- Job: in a benchtop liquid dispenser, stop liquid on the base plate from running under the housing's front wall to the mains electrics.
- Datum: the base plate's top face, and the wall's front face.
- The wall is 4 mm thick. Its lower edge stands 1.4 mm above the plate.
- That edge is straight for 570 mm. At each end it turns down in a 3 mm radius.
- Drain slots in the plate, over the middle 474 mm, end 4 mm in front of the wall.
- The wall is lowered on from above and screwed down. It may be lifted for service.
- Aqueous spills, indoors; no load but the wall's own pressure.
- 120 a year.

The gap is long, and a formed plastic wall won't be straight to a tenth of a millimetre, so the seal has to be soft. Closed-cell foam takes up no water and presses lightly on the wall.

A 2 mm sheet in a 1.4 mm gap is squeezed by 30%. Where the wall's edge waves up by 0.3 mm, the foam is still squeezed by 15%; at 0.6 mm it only touches, and no longer seals. The strip is 4 mm wide, the same as the wall, so no ledge of foam holds liquid in front.

It is 575 mm long, flush with the plate's sides. A strip of 570 mm would stop where the corner radii begin. There the wall's edge curves down to the plate and would leave a tapering opening about 2.5 mm long at each end. The drain slots stop about 48 mm short of these openings, so a spill near either end could run through to the mains side. With 2.5 mm more at each end, the curved edge squashes foam into both openings. Whether a spill still gets past there has to be tested. A plain rectangle is laser cut from sheet and needs no tool.

CAD program (FreeCAD, mm):

```python
"""Wall seal."""

import math

import FreeCAD as App
import Part
from FreeCAD import Vector

FOOT_H = 12
BASE_T = 4
BASE_GAP = 0.5  # between each side of the base plate and the wall's opening
BASE_TOP = FOOT_H + BASE_T
DRAFT = 1  # the formed shells leave their tools
TAPER = math.tan(math.radians(DRAFT))
WALL = 4
TRAY_W = 580
TRAY_TOP = 75
TRAY_WALL = 3
FOAM_T = 2


def tray_flare(z):
    """The tray is the formed shell in front of the wall, and the wall's opening is as wide as its inside.
    How far its inner face at height z above the bench stands beyond the outline of its top."""
    return (TRAY_TOP - z) * TAPER - TRAY_WALL


NOTCH_W = TRAY_W + 2 * tray_flare(BASE_TOP)


def make_wall_seal():
    """Under the housing's front wall; it dams the wet side off from the electrics.
    Its ends are flush with the base plate's sides, so that foam fills the openings under the wall's corner radii.
    Drawn unsqueezed: z = 0 is the base plate's top face, and y = 0 the strip's middle, 2 behind the wall's front face."""
    length = NOTCH_W - 2 * BASE_GAP
    return Part.makeBox(length, WALL, FOAM_T, Vector(-length / 2, -WALL / 2, 0))


result = make_wall_seal()
Part.show(result)
```
